The part is the tip that a Shore A hardness gauge pushes into rubber. Distances run from the spindle's end face towards the sample, with the gauge at rest.

- The spindle is 4 mm in diameter, with an M2.5 x 0.45 hole threaded 5 mm deep.
- The guide bush's face lies 2.8 mm behind the datum, with a 4 mm bore and 6 mm outside. This part must stop against it.
- The foot around it has a 9.25 mm bore, then a 3 mm hole from 13.6 mm to its face at 15.9 mm.
- The tip stands 2.5 mm beyond that face: 1.25 mm shank, 35° included cone, 0.79 mm flat.
- Load at the tip: 8.05 N, many times a day, on dusty rubber and sometimes glass.
- It is replaced with the foot taken off, by a simple tool from the side.
- Quantity: 3,000 a year.

The tip must keep a 0.79 mm flat for years. At 8.05 N the flat carries only 16 MPa, so wear decides. I turn the part from 16MnCr5, case-harden it and grind the cone.

From shoulder to tip it is 15.9 + 2.5 = 18.4 mm long. The body is 5 mm in diameter, so its shoulder overlaps the bush by 0.5 mm all round and makes the inner stop. It is 10 mm long, with a 1.5 mm cross hole for a tightening pin.

A 2.4 mm neck follows and enters the foot's hole with 0.3 mm of clearance on each side. That keeps the slender 1.25 mm shank down to 4 mm. The M2.5 stud is 4 mm long, short of the threaded depth, and has a relief under the shoulder so that the shoulder seats square.

The model, in FreeCAD:

```python
"""Indenter."""

import FreeCAD as App
import Part
from FreeCAD import Vector
from math import radians, tan

RELIEF_W = 1.1
STROKE = 2.5
TIP_D, TIP_FLAT, TIP_ANGLE = 1.25, 0.79, 35
TRAVEL = STROKE + 0.3  # spare travel
SPOT_Y = 27.5
FOOT_Y = -65
FOOT_L = 30.7
FOOT_ENGAGED = 12
TIP_THREAD = 2.5
TIP_PITCH = 0.45
TIP_THREAD_L = 4
TIP_BODY_D, TIP_BODY_L, TIP_NECK_D, TIP_L, TOMMY_HOLE = 5, 10, 2.4, 4, 1.5  # the body is the inner stop, and is tightened by a pin
COLLAR_Y = FOOT_Y + FOOT_L
LOWER_L = FOOT_ENGAGED - SPOT_Y - COLLAR_Y
SPINDLE_Y = -SPOT_Y - LOWER_L - TRAVEL
INDENTER_L = SPINDLE_Y - FOOT_Y + STROKE
CONE_L = (TIP_D - TIP_FLAT) / 2 / tan(radians(TIP_ANGLE / 2))


def turned(*corners):
    """A body of revolution about z, from the (diameter, z) corners of its section."""
    points = [Vector(d / 2, 0, z) for d, z in corners]
    section = Part.Face(Part.makePolygon(points + points[:1]))
    return section.revolve(Vector(0, 0, 0), Vector(0, 0, 1), 360)


def relief(d, pitch):
    """The diameter of the groove in which a thread runs out."""
    return round(d - 1.4 * pitch, 1)


def threaded_end(d, pitch, length):
    """The corners of a thread that hangs from a shoulder at z = 0, with its lead and its relief."""
    neck = relief(d, pitch)
    return [(0, -length), (neck, -length), (d, (d - neck) / 2 - length), (d, -RELIEF_W), (neck, -RELIEF_W), (neck, 0)]


pin = INDENTER_L - TIP_L
indenter = turned(*threaded_end(TIP_THREAD, TIP_PITCH, TIP_THREAD_L), (TIP_BODY_D, 0), (TIP_BODY_D, TIP_BODY_L), (TIP_NECK_D, TIP_BODY_L), (TIP_NECK_D, pin), (TIP_D, pin),
                  (TIP_D, INDENTER_L - CONE_L), (TIP_FLAT, INDENTER_L), (0, INDENTER_L))
tommy_hole = Part.makeCylinder(TOMMY_HOLE / 2, 2 * TIP_BODY_D, Vector(0, -TIP_BODY_D, TIP_BODY_L / 2), Vector(0, 1, 0))

result = indenter.cut(tommy_hole)
Part.show(result)
```
